- This part joins one swivel castor to a corner of a welded steel frame. The frame carries a laboratory instrument of up to 250 kg, which is rolled across the floor on four castors.
- Datum: the castor's stem axis. A 30 mm square post stands at the corner, open at its lower end. Two tubes of the same size butt against it, with their undersides level with that end. Their inner faces are 20 mm and 18.5 mm from the axis, their outer faces 50 mm and 48.5 mm.
- Nothing may stand out past the tubes' outer faces.
- The castor has a 56 mm seating face and an M12 stem 14 mm long. A lock nut 6 mm high goes on top.
- The wheel touches the floor 45 mm from the stem's axis, in any direction.
- On an uneven floor two castors carry everything: 125 kg, or 1,230 N, on each.
- 600 are needed a year.

The castor's load has to reach the tubes, and the wheel's offset makes that a bending load. The worst case has the wheel turned away from the tube that is 20 mm off, with that tube alone holding the plate. The lever is 20 + 45 = 65 mm, so the moment is 1,230 N × 65 mm = 80 N m.

That tube starts at the post, 18.5 mm from the axis, so it holds only 18.5 + 44 = 62.5 mm of the plate's 88 mm width. Counting that width alone, 8 mm thick, the section modulus is 62.5 × 8² / 6 = 667 mm³. The stress is 120 MPa, against 235 MPa yield. A 5 mm plate would reach 307 MPa and stay bent.

The stem also sets 8 mm: 14 mm less the 6 mm nut. The hole is tapped M12, and the nut locks the stem.

S235 plate welds readily to steel tube. It is laser-cut 88 mm square with 5 mm corner radii. Its edges stop 6 mm and 4.5 mm inside the tubes' outer faces, which leaves a ledge for the weld. The ledge ends at the post, whose open end has no underside to weld to, so the welds run 62.5 mm and 64 mm along the two tubes.

CAD program (build123d, mm):

```python
"""Foot plate."""

from build123d import *

Z = Vector(0, 0, 1)
CUT = Mode.SUBTRACT


def box(x0, x1, y0, y1, radius=0):
    return [(x0, y0, radius), (x1, y0, radius), (x1, y1, radius), (x0, y1, radius)]


def outline(corners):
    """A sketch from corners (x, y) or (x, y, radius)."""
    with BuildSketch(mode=Mode.PRIVATE) as sketch:
        Polygon(*[corner[:2] for corner in corners], align=None)
        for x, y, radius in (corner for corner in corners if any(corner[2:])):
            fillet(sketch.vertices().sort_by_distance((x, y))[0], radius)
    return sketch.sketch


def pad(axis, corners, low, high, mode=Mode.ADD):
    """Extrudes corners, given on the other two axes, from low to high along an axis."""
    plane = {"x": Plane.YZ.offset(low), "y": Plane.XZ.offset(-high), "z": Plane.XY.offset(low)}[axis]
    extrude(plane * outline(corners), high - low, dir=plane.z_dir, mode=mode)


def boss(points, way, diameter, length, mode=Mode.ADD):
    with Locations(*[Plane(point, z_dir=way) for point in points]):
        Cylinder(diameter / 2, length, align=(Align.CENTER, Align.CENTER, Align.MIN), mode=mode)


def drill(points, way, diameter, depth):
    boss(points, way, diameter, depth, CUT)


with BuildPart() as part:
    pad("z", box(-44, 44, -44, 44, 5), 0, 8)
    drill([(0, 0, 0)], Z, 12, 8)

result = part.part
```
